- Carries the 5.8 kg battery of a mobile robot between two frame rails.
- Datum: x = y = 0 at the battery's centre, z = 0 at the underside of the rails' lower flanges.
- The flanges are 3 mm thick and reach inward to y = ±217.8. M5 bolts pass through them at x = ±12.7, y = ±227.8.
- The battery is 76 mm in x, 181 mm in y and 167 mm high. A resting arm passes 177 mm above z = 0.
- A 25 mm strap runs under the tray and over the battery.
- Free width in x: from -53 mm, a cross rail, to +50 mm, an electronics pan.
- Load: 57 N steady, with jolts; other pieces hold the battery higher up.
- Dry, indoors, batteries changed many times a day.
- Quantity: one a year.

With an arm 177 mm above the flanges' underside and a battery 167 mm high, the floor has to hang under the flanges, so that the battery's base is at z = 0. That leaves 10 mm.

The span between bolts is 456 mm. A flat 3 mm strip 91 mm wide would sag about 7 mm under 57 N. Two walls bent up to 23 mm cure that: the stress at mid-span is about 6 MPa. They stand 85 mm apart inside, which also keeps the battery's foot in place with 4.5 mm to spare each side.

The walls must stop before the rails' flanges, so they end at y = ±205. Beyond that a flat tongue 71 mm wide runs under each flange to its two bolts. It too sees about 6 MPa.

It is 5052 sheet, cut flat, bent twice and painted.

The model, in build123d:

```python
"""Battery tray. Here z = 0 is the underside of its floor, 3 mm below the brief's datum; x and y are the brief's."""

from build123d import *

SHEET = 3
BEND_R = 4
BEND_OUT = BEND_R + SHEET
RELIEF = 3
THROUGH = 1000
M5_HOLE = 5.3
FLANGE = 26
ROW = 16
PITCH = 25.4
FRAME_Y = 355.5
LANE = 85.7
OUTER_Y = FRAME_Y - FLANGE
INNER_Y = OUTER_Y - LANE - SHEET
INNER_LOW_ROW = INNER_Y + SHEET - ROW
TRAY_W, TRAY_WALL, TRAY_WALL_Y, TRAY_Y = 91, 23, 205, 238
ACROSS = (-1, 1)
Z = Vector(0, 0, 1)


def corners(length, width, centre=(0, 0)):
    return [(centre[0] + i * length / 2, centre[1] + j * width / 2) for i in ACROSS for j in ACROSS]


def holes(plane, spots, d, depth=None):
    """Round holes in the piece being built: through, or to a depth along the plane's normal."""
    with BuildSketch(plane) as sketch:
        with Locations(*spots):
            Circle(d / 2)
    extrude(sketch.sketch, amount=depth or THROUGH, both=depth is None, dir=plane.z_dir, mode=Mode.SUBTRACT)


def block(xs, ys, zs, mode=Mode.ADD):
    """A box between three pairs of coordinates, in the piece being built."""
    add(Solid.make_box(*(abs(b - a) for a, b in (xs, ys, zs)), Plane((min(xs), min(ys), min(zs)))), mode=mode)


def pad(plane, face, amount, mode=Mode.ADD):
    """Extrudes a flat face from a plane along its normal."""
    extrude(plane * face, amount=amount, dir=plane.z_dir, mode=mode)


def folded(*middle):
    """The section of sheet that is bent at right angles, and whose middle runs through these points."""
    points = [Vector(p) for p in middle]
    ways = [(b - a).normalized() * SHEET / 2 for a, b in zip(points, points[1:])]
    sideways = [way.cross(Z) for way in (ways[0], *(a + b for a, b in zip(ways, ways[1:])), ways[-1])]
    with BuildSketch() as sketch:
        Polygon(*[p + s for p, s in zip(points, sideways)], *[p - s for p, s in zip(points, sideways)][::-1], align=None)
        for corner, before, after in zip(points[1:], ways, ways[1:]):
            fillet(sketch.vertices().sort_by_distance(corner + after - before)[0], BEND_R)
            fillet(sketch.vertices().sort_by_distance(corner - after + before)[0], BEND_OUT)
    return sketch.sketch


side = (TRAY_W - SHEET) / 2
with BuildPart() as tray:
    pad(Plane.XZ.offset(-TRAY_Y), folded((-side, TRAY_WALL), (-side, SHEET / 2), (side, SHEET / 2), (side, TRAY_WALL)), 2 * TRAY_Y)
    for i, j in corners(2, 2):
        block((i * (TRAY_W / 2 - BEND_OUT - RELIEF), i * TRAY_W), (j * TRAY_WALL_Y, j * THROUGH), (0, TRAY_WALL), Mode.SUBTRACT)
    holes(Plane.XY, corners(PITCH, 2 * INNER_LOW_ROW), M5_HOLE)

result = tray.part
```
